This part opens a pair of hand pliers after each squeeze. It lives round the 4.9 mm pivot pin, in a gap 13 mm wide between two steel cheeks, and should stay within 8 mm of the pin axis apart from whatever reaches the handles.

It pushes on the inside of both handles. With the pliers open, the points to reach are 26.4 mm to either side of the pin axis and 21.9 mm below it. From there the handles close by 40° in all.

When open it must still give well over 54 N·mm, the weight of one lever held level. When closed it may ask no more than 5 N at the handle ends, 152 mm from the pin. Dry indoor use, with a little oil at the joint. Quantity: 100,000 a year.

A torsion coil fits round the pin and pushes both handles directly. I wind it from 1.5 mm spring steel wire at a mean diameter of 9 mm, with just over five turns. It is 9.9 mm long in the 13 mm gap. Its bore is 7.5 mm in the open pliers and shrinks to about 7.3 mm when they close, still clear of the pin.

Two straight legs, 34 mm long, leave the coil at a tangent and reach the given points. Fitted in the open pliers they stand 85.6° apart; free, they spread 30° wider, which gives the preload.

The rate, with the legs counted, is about 5.2 N·mm per degree. That makes 157 N·mm open and 365 N·mm closed, or 2.4 N at the handle ends. The closed bending stress is 32 × 365 / (π × 1.5³) = 1,100 MPa before the curvature is counted, which hard spring wire can take. The coil is oiled.

The part in FreeCAD (millimetres):

```python
"""Spring, drawn as fitted in the open pliers, not free: the pin axis is Z, and down to the handles is -Y."""

import FreeCAD as App
import Part
from FreeCAD import Vector

WIRE_D, COIL_R, COIL_PITCH, COIL_TURNS = 1.5, 4.5, 1.6, 5
LEG_L = 34
LEG_ANGLE = 42.8
WRAP = 360 * COIL_TURNS + 180 - 2 * LEG_ANGLE


def spring_path():
    height = COIL_PITCH * WRAP / 360
    helix = Part.makeHelix(COIL_PITCH, height, COIL_R)
    helix.Placement = App.Placement(
        Vector(0, 0, -height / 2), App.Rotation(Vector(0, 0, 1), LEG_ANGLE)
    )
    coil = helix.Edges[0]
    start, end = coil.valueAt(coil.FirstParameter), coil.valueAt(coil.LastParameter)
    first, last = (
        Vector(t.x, t.y, 0).normalize() * LEG_L
        for t in (coil.tangentAt(coil.FirstParameter), coil.tangentAt(coil.LastParameter))
    )
    path = Part.Wire(
        [
            Part.LineSegment(start - first, start).toShape(),
            coil,
            Part.LineSegment(end, end + last).toShape(),
        ]
    )
    return path, start - first, first


path, leg_end, leg_dir = spring_path()
profile = Part.Wire(Part.Circle(leg_end, leg_dir, WIRE_D / 2).toShape())
result = path.makePipeShell([profile], True, False)
Part.show(result)
```
